A lever under each breaker pole turns the downward push of a pair of links into the upward push that closes the contacts. The origin is its pivot, with the breaker open.

- Pivot: 12 mm pin in a fork with a slot of 10.6.
- Insulating rod: 12 mm pin at 110 back and 6 down, in a clevis with a slot of 10.6 whose roof is 16 above the pin. The rod rises 13.2.
- Links: 12 mm pin at 90 forward and 3.5 up, between two plates 10.6 apart.
- Bushes, 14 outside and 10 long, are pressed in at pivot and links.

The fork's roof is 23 above the pivot and the truck's deck 25 below.

Closed, the rod presses with 2,700 N, the links with 2,700 × 110 / 90 = 3.3 kN and the pivot carries 6 kN. The closing blow may double this, which is still to be tested. Allow for 4,500 a year, running indoors.

All three forces act in one plane, so a flat lever will do: 10 mm S355 plate, laser-cut, with the bores machined afterwards and the surface blackened. In the 10.6 slots it has 0.3 of play on each side.

The rod's end swings from 6 below the pivot to about 7 above it. Being nearly level throughout, it moves sideways by only about 0.2 mm.

The outline follows the bending moment. It is 40 high at the pivot and tapers to 24 at the rod and 26 at the links. The moment peaks at the pivot, 2,700 N × 110 mm = 297 N m. There, with the 14 mm bore taken off, the stress is about 116 MPa, and a doubled blow still stays below the yield point of 355.

The hub's radius of 20 leaves 3 mm to the fork's roof and 5 to the deck. At pivot and links the bores are 14 for the bushes, at the rod 12 for the pin itself.

CAD program (build123d, mm):

```python
"""Rocker."""

from math import acos, atan2, cos, degrees, hypot, radians, sin, sqrt
from build123d import *

def polar(radius, angle, about=(0, 0)):
    return about[0] + radius * cos(radians(angle)), about[1] + radius * sin(radians(angle))


def heading(start, end):
    return degrees(atan2(end[1] - start[1], end[0] - start[0]))


BUSH_WALL = 1  # wrapped bushes to ISO 3547
ROD_PIN_Z = 82
MAIN = (200, 215)
LEVER_T = 10
CRANK = 35.5
CRANK_ANGLE = -48
LINK = 100
PIN_D = 12
CRANK_PIN = polar(CRANK, CRANK_ANGLE, MAIN)
LINK_PIN = (MAIN[0], CRANK_PIN[1] - sqrt(LINK**2 - (CRANK_PIN[0] - MAIN[0]) ** 2))
PIVOT = (110, 88)


def arm(hub_radius, tip, tip_radius):
    """A lever's outline: two circles and their tangents."""
    way, spread = heading((0, 0), tip), degrees(acos((hub_radius - tip_radius) / hypot(*tip)))
    nose = [polar(tip_radius, way + a, tip) for a in (-spread, 0, spread)]
    heel = [polar(hub_radius, way + a) for a in (spread, 180, -spread)]
    return Face(Wire([Edge.make_three_point_arc(*nose), Edge.make_line(nose[2], heel[0]), Edge.make_three_point_arc(*heel), Edge.make_line(heel[2], nose[0])]))


rod, link = (-PIVOT[0], ROD_PIN_Z - PIVOT[1]), (LINK_PIN[0] - PIVOT[0], LINK_PIN[1] - PIVOT[1])
with BuildPart() as rocker:
    with BuildSketch(Plane.XZ):
        add([arm(20, rod, 12), arm(20, link, 13)])
        with Locations((0, 0), link):
            Circle(PIN_D / 2 + BUSH_WALL, mode=Mode.SUBTRACT)
        with Locations(rod):
            Circle(PIN_D / 2, mode=Mode.SUBTRACT)
    extrude(amount=LEVER_T / 2, both=True)

result = rocker.part
```
